Two equal links carry a steering servo's motion to the fork of a small indoor robot, 1,200 links a year. Each link ends in bought rod ends with right-hand M3 threads, 11 mm deep, whose open faces are 21 mm from the ball's centre. What is wanted is the piece between them. It must hold the ball centres about 62.6 mm apart and let the assembler set both links to the same length. The load is 10 N, push or pull.

Between the rod ends' faces remain 62.6 - 2 × 21 = 20.6 mm. A rod 32 mm long then enters 5.7 mm at each end, nearly two diameters of thread and ample for 10 N.

Each end is threaded over 10 mm, so a rod end can go some 4 mm deeper to shorten the link. As both threads are right-hand, the length is set by turning a rod end before the link is fitted, then fixed with thread lock.

The rod is cut from straight stainless 304 wire, and the threads are rolled. Rolling pushes metal up into the crests, so a 3 mm thread starts from 2.7 mm wire. The 12 mm in the middle simply keep the wire's own diameter. Rolled threads need no cutting, and the stainless needs no coating.

The model, in FreeCAD:

```python
"""Tie rod."""

import FreeCAD as App
import Part
from FreeCAD import Vector

ROD_L, ROD_WAIST_D, ROD_WAIST_L = 32, 2.7, 12


def turned(profile):
    """A solid of revolution about z from (r, z)."""
    points = [Vector(r, 0, z) for r, z in profile]
    face = Part.Face(Part.makePolygon(points + points[:1]))
    return face.revolve(Vector(0, 0, 0), Vector(0, 0, 1), 360)


step = (3 - ROD_WAIST_D) / 2
half = [(ROD_WAIST_D / 2, ROD_WAIST_L / 2 - step), (3 / 2, ROD_WAIST_L / 2), (3 / 2, ROD_L / 2 - 0.4), (3 / 2 - 0.4, ROD_L / 2), (0, ROD_L / 2)]
rod = turned([(r, -z) for r, z in half[::-1]] + half)

result = rod
Part.show(result)
```
